We need the seal between a joint housing and its plastic lid; 12,000 a year. The housing's rim is the end of a tube, 116 mm outside and about 110 to 111 inside, cut off by a plane that leans 20° from square. With the lid down, its rebate stands 2.07 mm above the rim, measured square to that plane, and the rebate's side wall is 0.5 mm outside the housing. Four M3 screws at 0.4 N m pull the lid onto fixed posts, so the gap can't be tightened further, and the lid is thin enough to bow under a stiff seal. Splash water to IP54, 0 to 50 °C. Fitters take the lid off on site and put it back.

The gap is fixed and the lid is soft, so the seal has to close with little force. Closed-cell foam does that where solid rubber would bow the lid between its screws. I take 3 mm sheet with adhesive on one face. The adhesive takes about 0.1 mm of the 2.07 mm gap, so the foam is squeezed to 1.97 mm, by 34 %, which leaves some travel for a rim or lid that is not quite flat.

A round tube cut at 20° has an elliptical end, so a circular ring would hang off the rim at two sides. The outside is 116 / cos 20° = 123.4 mm long and 116 wide; the inside is 117.1 by 110. That makes the band 3 mm wide across the short axis, about as wide as the rim's wall.

The ring is flat with plain edges, so a steel-rule die cuts it from sheet in one stroke. It has no holes, because the lid's screws stand inside it.

The adhesive is there because fitters take the lid off. The ring is a limp strip on a sloping wall only about 3 mm wide, and the lid's rebate guards only its outer side. Loose, it can slip inward or be pinched when a fitter puts the lid back, and then it leaks. So it is stuck to the housing's rim all round, flush with the outside, after the rim is wiped free of grease. The lid's side has no adhesive, and the lid comes off it clean.

The model, in build123d:

```python
"""Large lid gasket."""

import math
from functools import cache
from build123d import *

SHOULDER_OFFSET = 135.85  # axis 1 to the plane of the upper arm
FLANGE_EDGE = 2  # bright rim of an output flange
CLOSE_PLAY = 0.015  # on the diameter, in each fit that centres the wave generator in its gear
AXLE_KEY_DEPTH = 1.2
SLIDE_WALL, SLIDE_LENGTH = 1, 6  # PTFE ring; it slides back into the housing to bare the coupling screws
HUB_RIB = 1.5  # between lip seal and front bearing
MAGNET_OVER = 2
PLATE = 4
PLATE_PILOT = 1.5
SNAP_LAND = 1.2
STAR_LIFT = 4
STAR_THICK = 1.5
SHIM = 1
PIN_INSET = 2.4  # from the solenoid's axis toward the axle, so that an arm meets the pin squarely with its flank
BOARD_LIFT, BOARD = 15, 1.6
READER_HEIGHT, READER_GAP = 1, 0.75  # optical reader under the board
RING_LIFT = 1.5
RING_TRACK = 2
RING_HUB = 4
GASKET = 3  # foam alone; its face on z = 0 has the adhesive, and sticks to the housing's rim
GASKET_WIDTH = 3


def polar(radius, degrees):
    return radius * math.cos(math.radians(degrees)), radius * math.sin(math.radians(degrees))


def around(circle, angles):
    return [polar(circle / 2, a) for a in angles]


def evenly(count, start=0.0):
    return [start + k * 360 / count for k in range(count)]


def radial(radius, z, angle=0):
    """A frame on a round piece's side; its z axis points outward."""
    return Rot(0, 0, angle) * Pos(radius, 0, z) * Rot(0, 90, 0)


class Joint:
    """A joint module. Origin: where the side port's axis meets the joint's; +x to the port, +z to the lid, the output below."""

    def __init__(self):
        self.radius = self.barrel / 2
        self.flange_face = -self.seam - self.sunk
        self.flange_back = -self.seam + FLANGE_EDGE
        self.mouth = self.flange_back + self.gap
        self.gear_face = self.flange_back
        self.collar_top = self.gear_face + self.end_seal[2]
        self.mesh = self.teeth + 0.4
        self.web_top = self.gear_seat + self.web
        self.seal_top = self.gear_seat + self.seal[2]
        self.hub_floor = self.seal_top + HUB_RIB
        self.front_z = self.hub_floor + self.preload[3]
        self.hub_top = self.front_z + self.front[2]
        self.front_seat = self.front[1] + CLOSE_PLAY  # the outer ring slides, so that the wave washer preloads both bearings
        self.rotor_z = self.hub_top + 2
        self.stator_z = self.rotor_z + MAGNET_OVER
        self.rotor_top = self.stator_z + self.stack + MAGNET_OVER
        self.winding_top = self.stator_z + self.stack + self.winding
        self.plate_seat = self.winding_top + 1.5 + PLATE_PILOT
        self.plate_top = self.plate_seat + PLATE
        self.rear_z = self.plate_top - self.rear[2]
        self.snap_z = self.rear_z - self.snap[1] - 0.1
        self.plate_foot = self.snap_z - SNAP_LAND
        self.star_z = self.plate_top + STAR_LIFT
        self.spring_z = self.star_z + STAR_THICK
        self.clips = (self.star_z - SHIM - self.clip[1], self.spring_z + self.spring[3] + SHIM)
        self.board_z = self.plate_top + BOARD_LIFT
        self.board_top = self.board_z + BOARD
        self.axle_top = self.board_z - READER_HEIGHT - READER_GAP
        self.disc_z = self.clips[1] + self.clip[1] + 1
        self.axle_foot = self.gear_face + 0.8
        self.wave_z = self.collar_top + 0.5
        self.wave_top = self.wave_z + self.wave[1]
        self.key_frame = radial(self.wave[0] / 2 - AXLE_KEY_DEPTH, self.wave_z + self.wave[1] / 2)
        self.tube_top = self.board_top + self.tube_over
        self.tube_seat, self.journal, self.board_hole = self.tube - 1, self.tube - 0.3, self.tube + 1.5
        self.ring_z = self.board_top + RING_LIFT
        self.set_screw_z = self.ring_z + RING_TRACK + RING_HUB / 2
        self.slide_bore = self.gear + 2 * SLIDE_WALL + 0.2
        self.coupling_angles = [a for a in evenly(self.couplings + 2) if a % 180]
        self.coupling_spots = around(self.coupling_circle, self.coupling_angles)
        self.extra_spots = around(self.coupling_circle, self.extra_angles)
        self.gear_spots = around(self.gear_circle, evenly(self.gear_screws, 180 / self.gear_screws))
        self.output_spots = around(self.output_circle, evenly(self.gear_screws, 180 / self.gear_screws))
        self.dowel_spot = polar(self.output_circle / 2, 180)
        self.rib_spots = around(self.rib_circle, self.rib_angles)
        self.post_spots = around(self.post_circle, self.post_angles)
        self.board_dowel_spots = around(self.dowel_circle, self.dowel_angles)
        self.pin_radius = self.solenoid_radius - PIN_INSET
        self.pin_spot, self.solenoid_spot = polar(self.pin_radius, self.pin_angle), polar(self.solenoid_radius, self.pin_angle)
        self.lid_seats = [self.board_top + self.deck + post for post in self.lid_posts]
        self.port_frame = Location(Plane((self.port, 0, 0), x_dir=(0, 0, 1), z_dir=(1, 0, 0)))


class Large(Joint):
    name = "Large"
    barrel, port = 116, 70.5
    seam = SHOULDER_OFFSET - port
    blend = (2, 1.4, 18)  # how far the port's root spreads on the barrel: above, below, on the slant
    rim, rim_slope = 39, 20
    lid_rows = [(58, 20, 40.5), (57, 15.5, 48), (55.5, 12, 53.8), (53, 9.2, 58.6), (49, 7.7, 61.8), (43, 7.2, 63.4), (33, 7, 64.4), (15, 7, 65.2)]  # radius, tilt, height
    post_circle, post_angles, lid_posts, deck = 98, [45, 135, 225, 315], [22, 12, 12, 22], 0
    lid_ribs = []
    pilot, sunk, gap = 112.5, 6, 4.35
    screw, couplings, coupling_circle, coupling_length, coupling_thread, keyhole, twist = 4, 10, 101, 16, 9, 8.8, 11
    extra_angles = [0, 180]  # the upper arm takes a full ring of twelve screws
    slide_room = SLIDE_LENGTH  # ends short of the lowest screw's hole
    # size 25 gear and all that lies behind it
    gear, gear_seat, gear_ring, gear_circle, gear_screws, gear_screw_length = 110, -31, 22, 102, 12, 30
    spline, output_circle, output_screw_length, teeth, race, wave = 86, 77, 12, 63.5, 90, (28, 12)
    web, annulus, sleeve, hub, floor = 5.5, 107.6, 90, 48, 4
    rib, rib_circle, rib_angles = 6.4, 97, [30, 150, 210, 330]
    seal, end_seal, front, rear = (30, 40, 4), (25, 32, 4), (30, 42, 7), (25, 37, 7)  # bore, outside, width
    snap, spacer = (38, 1.2, 2.3), 29  # snap ring: groove, thickness, width
    preload, spring = (35, 41.6, 0.5, 2, 3.3), (25.6, 35, 0.8, 1.7, 2.8)  # bore, outside, sheet, fitted and free height
    spring_force = 560  # N; the star slips at 2.4 N m, and full load drives the axle back with 0.7
    clip, shim = (23.9, 1.2, 3, 4.4), 35  # DIN 471: groove, thickness, width, lugs
    stator, air, rotor_bore, stack, winding = 85, 63, 51, 18, 5.5
    axle_bore, tube, tube_bore, tube_over, tube_press = 21, 19, 15, 7.5, 0.045
    edge_bush = (13, 6, 22, 1)  # bore, length, flange and its thickness
    plate, notch_x, dowel_circle, dowel_angles = 107, 33, 92, [20, 190]
    star_root, star_arm, star_fillet, solenoid_radius, pin_angle = 33, 8, 6, 35, 180
    disc, magnet, board, board_notch = 44, 32, 106, 43
    sockets = {"J1": (14, -19, 26), "J2": (28, -12, 27), "J3": (5, -21, 15), "J4": (41.5, -13, 13)}  # place on the board, and the crest of the wires
    bundle, head_way, tail_aim = 4, [(22, 37, 8), (7, 30, 13), (1, 9, 19)], (42, 12)
    motor_wire, motor_way = ("AWG16", 11), [(39, 2, 9), (27, 1, 4)]
    # Rated is the gear's largest mean torque. The maker's rating of 67 N m holds for 2000 rpm without end; a joint that holds the arm out level hardly turns.
    rated, peak = 108, 150


LARGE = Large()


def gasket_axes(j):
    """Half axes of the gasket's outer and inner ellipse."""
    return [(r / math.cos(math.radians(j.rim_slope)), r) for r in (j.radius, j.radius - GASKET_WIDTH)]


def lid_gasket(j):
    with BuildPart() as gasket:
        with BuildSketch():
            Ellipse(*gasket_axes(j)[0])
            Ellipse(*gasket_axes(j)[1], mode=Mode.SUBTRACT)
        extrude(amount=GASKET)
    return gasket.part


@cache
def make_large_lid_gasket():
    return lid_gasket(LARGE)


result = make_large_lid_gasket()
```
